Cooling water reaches a sliding disc inside a cavity through two upright pipes that move with it. Design the pipe. Heights count from the disc's upper face at mid travel; the disc moves 40 mm up and down from there.

- Disc: its water channel is closed by an aluminium cover 8 thick, flush with the upper face, with a hole of 16 for each pipe. Nothing may stand in the channel below.
- Lid: fixed, from 70 to 90, with a hole of 21 round each pipe.
- Hose fitting: G1/4, stud 7 long, bore 7.5. It sits on the pipe's top and must stay above the lid at every position.
- Water at 4 bar and 20 °C, from a loop that also wets copper, with an inhibitor for both copper and aluminium; no leaks onto the disc.
- Two per machine, 20 a year.

Travel sets the height. The pipe stands 135 mm above the disc, so with the disc 40 down its top is at 95, still 5 above the lid.

The outside is 20, which leaves 0.5 all round in the lid's hole. A G1/4 thread 10 deep takes the fitting and leaves a wall of 3.4 round it. The bore of 11 is wider than the fitting's 7.5, so the pipe does not throttle the flow.

At the foot a spigot of 15.9 drops into the cover's 16 hole. It is 8 long, as thick as the cover, so it ends flush with the channel's roof. The shoulder above it sets the height and gives the weld a corner to run round.

6061 aluminium welds to the cover and adds no further metal to the water; the inhibitor guards it against the copper elsewhere in the loop. Tube of 20 with a bore of 11 is not a stock size, so the part starts as 20 bar: the lathe drills the bore from both ends, turns the spigot and cuts the thread.

The part in CadQuery (millimetres):

```python
"""Riser."""

import cadquery as cq

G14, G14_PITCH = 13.16, 1.337  # G1/4 ports
SLIP = 0.05  # the spigot's radius is so much under the hole's, so that it is pushed in by hand
COVER_T = 8
RISER_H, RISER_D, RISER_BORE, RISER_SEAT_D = 135, 20, 11, 16


def tap(body, d, depth, pitch):
    """Blind threads: the core drill goes three pitches further."""
    core = round(d - pitch, 1)
    return body.faces(">Z").workplane(origin=(0, 0, 0)).cboreHole(core, d, depth, depth + 3 * pitch)


seat = RISER_SEAT_D / 2 - SLIP
riser = (
    cq.Workplane("XZ")
    .polyline(
        [
            (RISER_BORE / 2, -COVER_T),
            (seat - 0.5, -COVER_T),
            (seat, 0.5 - COVER_T),
            (seat, 0),
            (RISER_D / 2, 0),
            (RISER_D / 2, RISER_H),
            (RISER_BORE / 2, RISER_H),
        ]
    )
    .close()
    .revolve(360, (0, 0, 0), (0, 1, 0))
)
riser = tap(riser, G14, 10, G14_PITCH)

result = riser
```
